The skeleton of a delivery cabinet has a pair of 30 mm square posts at each end, 440 mm apart between their faces, and two of these bars tie each pair, 800 a year. An M8 x 50 bolt comes through each post into the bar's end, and 4.8 mm tapping screws pass crosswise through the bar, 186 mm either side of its middle, to draw the 14 mm bosses of a plastic end panel against it, which hold the panel 82 mm off; a thin lining lies flat on the inner side. A person pushing sideways with 150 N near the roof racks the skeleton, and these bars should hold the posts upright in that direction by themselves.

Racking is what the bar is for. Each end of the cabinet takes 75 N at about 0.86 m above its foot, 64 N m, shared by four bar joints: 16 N m each. The hollow 30 mm end has a section modulus of 3350 mm³ on an area of 530 mm², so its face begins to open once the moment exceeds the clamping times 6.3 mm. 2.5 kN of clamping keeps the joint shut, far less than the 9 kN of an M8 tightened to 15 N m.

The bar is a 30 mm profile in 6063 with 3.5 mm walls, diagonal webs and a round core. The core takes the M8 thread directly, with no inserts. Of the 50 mm bolt 20 remain after the post, and the thread is 22 deep.

The panel screws cross at 186 mm from the middle, well behind those threads, through 5.5 mm holes. The flat sides suit the lining and the panel's bosses. It is sawn to 440 mm from extruded stock, then drilled and tapped in a jig.

CAD program (FreeCAD, mm):

```python
"""Cross bar."""

import FreeCAD as App
import Part
from FreeCAD import Vector

PROFILE = 30
PROFILE_WALL = 3.5
POST_Y = 235
PANEL_BOSS_Y = 186
PITCH = {3: 0.5, 4: 0.7, 5: 0.8, 6: 1, 8: 1.25, 10: 1.5, 12: 1.75, 16: 2}
CLEAR = {3: 3.4, 4: 4.5, 5: 5.5, 6: 6.6, 8: 9}
BAR_END_THREAD = 22
SIDES = (-1, 1)
UP = (0, 0, 1)


def rod(d, length, at=(0, 0, 0), way=UP):
    return Part.makeCylinder(d / 2, length, Vector(*at), Vector(*way))


def outline(points, radius, length):
    """A polygon with one corner radius, extruded along z."""
    corners = [Vector(x, y, 0) for x, y in points]
    face = Part.Face(Part.makePolygon(corners + corners[:1]))
    solid = face.extrude(Vector(0, 0, length))
    upright = [e for e in solid.Edges if e.BoundBox.ZLength > length / 2]
    return solid.makeFillet(radius, upright)


PROFILE_CORE = 8 - PITCH[8]


def profile_section(length):
    """The skeleton's extrusion and its hollows: four between the diagonal webs, and a core that takes an M8 thread."""
    half = PROFILE / 2
    square = outline([(-half, -half), (half, -half), (half, half), (-half, half)], 1.5, length)
    wall, web, core = PROFILE / 2 - PROFILE_WALL, 1.3, 6.3
    void = outline([(core, web - core), (wall, web - wall), (wall, wall - web), (core, core - web)], 0.6, length)
    voids = [void.rotated(Vector(0, 0, 0), Vector(*UP), 90 * k) for k in range(4)]
    return square, [*voids, rod(PROFILE_CORE, length)]


def profile_bar(length):
    """Along z from 0."""
    square, voids = profile_section(length)
    return square.cut(voids)


CROSS_BAR_L = 2 * POST_Y - PROFILE

bar = profile_bar(CROSS_BAR_L)
for end in SIDES:
    bar = bar.cut(rod(8, BAR_END_THREAD, (0, 0, CROSS_BAR_L * (1 + end) / 2), (0, 0, -end)))
    bar = bar.cut(rod(CLEAR[5], PROFILE, (-PROFILE / 2, 0, CROSS_BAR_L / 2 + end * PANEL_BOSS_Y), (1, 0, 0)))

result = bar
Part.show(result)
```
